In a lifting column a chain loop runs over two idlers, one above the other. This part is the idler.

- Chain: ISO 606 06B-1, pitch 9.525 mm, rollers 6.35 mm, 5.72 mm between the inner plates. It wraps half way round.
- The two runs are tied to anchors 30.8 mm apart, measured between roller centres, and must leave the idler in line with them.
- It turns on a bronze bush, 16 mm outside, which is fixed in it.
- Each run pulls with up to 970 N, so 1940 N bears on the bush. No torque is passed on.
- It makes 1.3 turns in a full stroke, at about 5 turns a minute, in grease.
- The yearly need is 200.

The distance between the runs fixes the tooth count: ten teeth at 9.525 mm pitch give a pitch circle of 30.8 mm.

An idler this slow needs no hobbed teeth. They are cut by laser from 4.76 mm C45 plate, which is harder than mild steel under the rollers. The plate leaves about 1 mm in all between the chain's inner plates. Each gap is a round seat with 0.1 mm of room about the roller, and flanks that open by 30° so that the roller lifts out freely. The tips end 2.4 mm outside the pitch circle.

Only the bore needs accuracy. It is reamed to 16 mm for the pressed bush, and 4.1 mm of steel remains between it and the tooth gaps. The load on it is 1940 / (16 × 4.76) = 25 MPa.

The part in CadQuery (millimetres):

```python
"""Sprocket."""

from math import cos, pi, radians, sin, tan
import cadquery as cq


def polar(radius, angle):
    return radius * cos(radians(angle)), radius * sin(radians(angle))


def slope(angle):
    return tan(radians(angle))


LEAD_IN = 0.4  # the chamfer at the mouth of each seat

CHAIN_PITCH = 9.525
ROLLER_D = 6.35
SPROCKET_TEETH = 10
SPROCKET_T = 4.76
SPROCKET_R = CHAIN_PITCH / 2 / sin(pi / SPROCKET_TEETH)
BUSH = (12, 16, 15)


def roller_gap():
    """A seat for each roller, with flanks that open by 30 degrees."""
    seat, flare = ROLLER_D / 2 + 0.1, 30
    x, y = polar(seat, 90 + flare)
    return (
        cq.Workplane("XY")
        .moveTo(x, y)
        .threePointArc((-seat, 0), (x, -y))
        .lineTo(x + 8, -y - 8 * slope(flare))
        .lineTo(x + 8, y + 8 * slope(flare))
        .close()
        .extrude(SPROCKET_T)
        .val()
    )


gap = roller_gap()

result = (
    cq.Workplane("XY")
    .circle(SPROCKET_R + 2.4)
    .circle(BUSH[1] / 2)
    .extrude(SPROCKET_T)
    .faces("<Z")
    .edges(cq.selectors.RadiusNthSelector(0))
    .chamfer(LEAD_IN)
    .polarArray(SPROCKET_R, 0, 360, SPROCKET_TEETH)
    .eachpoint(lambda loc: gap.moved(loc), combine="cut")
)
```
